Each joint of a robot arm has a brake pin that springs up into a toothed disc on the motor shaft. This part guides the pin. Heights are from the plate on which it stands.
- Pin: a 7 mm steel spool, 12 mm long, from -1.5 to 10.5 when down. It rises 3 mm.
- The disc runs at 5 to 7, and its teeth come within 2 mm of the pin's axis, from the joint's middle.
- The plate has a 10 mm recess, 2 mm deep, under the pin. It must take the teeth's sideways blow, up to 900 N.
- Two M3 screws hold the part down, 2.5 mm outward of the pin's axis and 9 mm to each side.
- A solenoid with an M8 x 1 nose, 4 mm long, screws in from above and seats at 18.5.
- The same part serves every joint. In the smallest, the pin is 26 mm from the axis of a 70 mm bore.
- 2,400 a year, unlubricated.

The pin must slide freely on a weak spring, so both of its guides have to line up. One reamed bore of 7.05 mm, above and below the disc, makes sure of that. The part is turned and reamed in one chucking, with the pilot on the same axis. Brass C360 machines fast and lets a dry steel pin slide.

A slot from 4.5 to 7.5 lets the teeth in, with 0.5 mm above and below the disc. It stops 1.5 mm short of the pin's axis, so the walls at both sides of the pin stay whole. These are what the blow lands on.

The blow then goes through a 9.97 mm pilot into the plate's recess, and the screws only hold the part down. On 1.5 mm of straight pilot, 900 N makes 60 MPa.

The foot is 3 mm thick and 26 mm long. A full disc of that size would hit the smallest housing, so it is milled to 13 mm wide. The 12 mm body ends in 5.5 mm of M8 x 1 thread for the solenoid.

The part in build123d (millimetres):

```python
"""Brake sleeve. Both of the pin's guides. Its pilot takes the toothed disc's blow (900 N at most) into the plate, and two screws hold it down.
z = 0 is the underside of the 3 mm plate, so heights here are 3 more than those from the face on which the part stands. x points outward from the joint's middle."""

import math
from collections import namedtuple
from build123d import *

FIT = 0.015
CLEAR = {2: 2.4, 3: 3.4, 4: 4.5, 6: 6.6, 8: 9}
PLATE_T = 3
SLIP_Z = 7
SLIP_T = 1
STAR_Z = SLIP_Z + SLIP_T
STAR_T = 2
PIN_D = 7
PIN_PLAY = 0.05
PIN_WAIST_D = 3
STAR_ROOM = 0.5
GAP_LOW, GAP_HIGH, GAP_X = STAR_Z - STAR_ROOM, STAR_Z + STAR_T + STAR_ROOM, -PIN_WAIST_D / 2  # the pin's waist, and the slot across its sleeve
GUIDE_D = 12
GUIDE_LOW = 1
GUIDE_TOP = 21.5
GUIDE_PILOT = 10
GUIDE_FOOT_D = 26
GUIDE_FOOT_W = 13
GUIDE_FOOT_T = 3
GUIDE_EAR = (2.5, 9)
NOSE_D = 8
NOSE_THREAD = 5.5
BOTTOM = (Align.CENTER, Align.CENTER, Align.MIN)
Arc = namedtuple("Arc", "r z radius")  # in an outline: an arc from the corner before; a positive radius turns clockwise


def corners(outline):
    """The outline with each corner (r, z, chamfer) replaced by the two ends of its chamfer."""
    out = []
    for i, p in enumerate(outline):
        if len(p) == 2 or isinstance(p, Arc):
            out.append(p)
            continue
        for q in (outline[i - 1], outline[(i + 1) % len(outline)]):
            share = p[2] / math.dist(p[:2], q[:2])
            out.append((p[0] + (q[0] - p[0]) * share, p[1] + (q[1] - p[1]) * share))
    return out


def section(outline, plane=Plane.XZ):
    """A closed sketch through the corners of an outline."""
    points = corners(outline)
    with BuildSketch(plane) as sketch:
        with BuildLine():
            for a, b in zip(points, points[1:] + points[:1]):
                RadiusArc(a[:2], b[:2], b.radius) if isinstance(b, Arc) else Line(a[:2], b[:2])
        make_face()
    return sketch.sketch


GUIDE_HOLES = [Pos(GUIDE_EAR[0], side * GUIDE_EAR[1]) for side in (1, -1)]
GUIDE_BORE, GUIDE_FOOT_TOP = PIN_D + PIN_PLAY, PLATE_T + GUIDE_FOOT_T
BRAKE_SLEEVE_OUTLINE = [(GUIDE_BORE / 2, GUIDE_LOW + 0.2), (GUIDE_PILOT / 2 - FIT, GUIDE_LOW + 0.2, 0.3), (GUIDE_PILOT / 2 - FIT, PLATE_T), (GUIDE_FOOT_D / 2, PLATE_T),
                        (GUIDE_FOOT_D / 2, GUIDE_FOOT_TOP), (GUIDE_D / 2, GUIDE_FOOT_TOP), (GUIDE_D / 2, GUIDE_TOP, 0.3), (GUIDE_BORE / 2, GUIDE_TOP)]

with BuildPart() as part:
    revolve(section(BRAKE_SLEEVE_OUTLINE), Axis.Z)
    Box(GUIDE_FOOT_W, 2 * GUIDE_FOOT_D, GUIDE_TOP, align=BOTTOM, mode=Mode.INTERSECT)
    with Locations((GAP_X, 0, GAP_LOW)):
        Box(GUIDE_D, 2 * GUIDE_D, GAP_HIGH - GAP_LOW, align=(Align.MAX, Align.CENTER, Align.MIN), mode=Mode.SUBTRACT)
    with Locations(*GUIDE_HOLES):
        Hole(CLEAR[3] / 2)
    with Locations((0, 0, GUIDE_TOP)):
        Hole(NOSE_D / 2, NOSE_THREAD)

result = part.part
```
